A gym's weight stack slides up and down between a low beam and a high one. Two guards, one at each end, keep hands and feet out. This is the rear one, 1,000 a year.

Datum: the vertical plane of the beams' rear ends; heights from the floor.
- Each beam end has an M10 threaded hole on the stack's centreline, at 72 mm and at 1,891 mm.
- Weights: 340 mm long, starting 26 mm inside the datum; 84 mm wide at their ends, 120 mm at the middle. They must never touch the guard.
- Outer side: the user pushes a pin into the stack's middle, 196 mm inside the datum. Leave at least 40 mm free before it.
- Inner side: frame tubes join the lower beam from 51 mm inside the datum onwards.
- Nothing may rub on the floor.

A guard nearly two metres tall, held at only two points, needs its stiffness from its shape. I fold it as a channel from 1.5 mm DC01 sheet, laser cut and bent on a press brake, then powder coated.

The web lies flat on the beam ends and has one 11 mm hole for each screw. On the inner side a 38 mm wing stops 13 mm short of the frame tubes. On the outer side the wing reaches 150 mm inwards, which leaves 46 mm to the pin's line. This wing leans out by 4 degrees, because the weights grow wider towards the middle; about 16 mm of air remains at its free edge.

Both bends have a 12 mm inside radius, so no sharp corner faces the user's legs, and the wide wing's upper free corner is rounded to 20 mm. The lower edge hangs 12 mm above the floor.

The part in CadQuery (millimetres):

```python
"""Rear shroud, drawn lying down.

x runs up from its lower edge, 12 mm above the floor; y runs from the stack's
centreline to the inner side; z runs inwards from the datum plane.
"""

import math

import cadquery as cq

MAIN = (50, 100, 2.5, 25)
M10 = 11
FLOOR_T = 6
RAIL_Z = FLOOR_T + MAIN[0] / 2
BEAM_Z, END_HOLE = (RAIL_Z, 1891), 41
SHROUD_T, SHROUD_Z, SHROUD_H = 1.5, 12, 1912


def drill(body, d, *places, length=130):
    """Holes along the z of each place, half of their length to each side."""
    return body.cut(
        cq.Workplane("XY").pushPoints(places).circle(d / 2).extrude(length / 2, both=True)
    )


way = -1

# Thickness of the leaning wall, measured along y
wall_t = SHROUD_T * math.hypot(153, 11) / 153

piece = (
    cq.Workplane("YZ")
    .polyline([
        (-way * 61, 38),
        (-way * 61, 0),
        (way * 64, 0),
        (way * 75, 153),
        (way * (75 + wall_t), 153),
        (way * (64 + wall_t - SHROUD_T * 11 / 153), -SHROUD_T),
        (-way * (61 + SHROUD_T), -SHROUD_T),
        (-way * (61 + SHROUD_T), 38),
    ])
    .close()
    .extrude(SHROUD_H + 50)
)
# Inside of the bends first, then the outside
piece = piece.edges("|X").filter(lambda e: abs(e.Center().z) < 0.1).fillet(12)
piece = piece.edges("|X").edges("<Z").fillet(12 + SHROUD_T)

edge = (
    cq.Workplane(cq.Plane(origin=(0, way * 64, 0), xDir=(1, 0, 0), normal=(0, -153, way * 11)))
    .polyline([(0, -20), (SHROUD_H, -20), (SHROUD_H, 40), (SHROUD_H + 30, 150), (0, 150)])
    .close()
    .extrude(150, both=True)
    .edges(">X")
    .fillet(20)
)
piece = piece.intersect(edge)
piece = drill(piece, M10, *[(z - SHROUD_Z, 0) for z in (BEAM_Z[0] + END_HOLE, BEAM_Z[1])])

result = piece
```
